- One of two upright legs that, with two sloping ones, hold up the plate under a patrol robot's camera mast.
- Below: the top face of a 20 mm wide aluminium rail, z = 0.
- Above: the underside of a 10 mm aluminium plate, z = 145. The leg stands square to both.
- Load: the mast weighs under 150 N. Someone may push sideways with 80 N at z = 643; each leg then takes 20 N of shear.
- The joints must not work loose on rough ground and are never undone.
- Dry bay, some condensation. Two per robot, 200 a year.

Strength hardly decides this leg. Held at both ends, it bends under 20 N x 72.5 mm = 1.45 N m. A 20 x 20 x 2 mm square tube has a section modulus of 787 mm³, so that is under 2 MPa.

The joints decide. They are permanent and must not loosen, so I weld both ends. The tube is as wide as the rail, so its side walls stand directly over the rail's walls and do not press on the middle of a thin face. The 2 mm wall gives the weld enough metal. 6063 welds well and comes as stock tube.

The ends are sawn square at 145 mm. Welding closes the tube at top and bottom, and trapped hot air would blow through the last of the seam, so a 4 mm vent is drilled halfway up one face.

The part in FreeCAD (millimetres):

```python
"""Frame upright."""

import FreeCAD as App
import Part
from FreeCAD import Vector

BASE_Z = 305
TUBE, TUBE_WALL, TUBE_VENT = 20, 2, 4  # the square tube's width and wall, and its vent's diameter
BRIDGE_Z = 480
BRIDGE_T = 10

FRAME_RISE = BRIDGE_Z - BRIDGE_T - BASE_Z - TUBE


def make_frame_upright():
    bore = TUBE - 2 * TUBE_WALL
    outer = Part.makeBox(TUBE, TUBE, FRAME_RISE, Vector(-TUBE / 2, -TUBE / 2, 0))
    inner = Part.makeBox(bore, bore, FRAME_RISE, Vector(-bore / 2, -bore / 2, 0))
    vent = Part.makeCylinder(TUBE_VENT / 2, TUBE_WALL, Vector(-TUBE / 2, 0, FRAME_RISE / 2), Vector(1, 0, 0))
    return outer.cut(inner).cut(vent)


result = make_frame_upright()
Part.show(result)
```
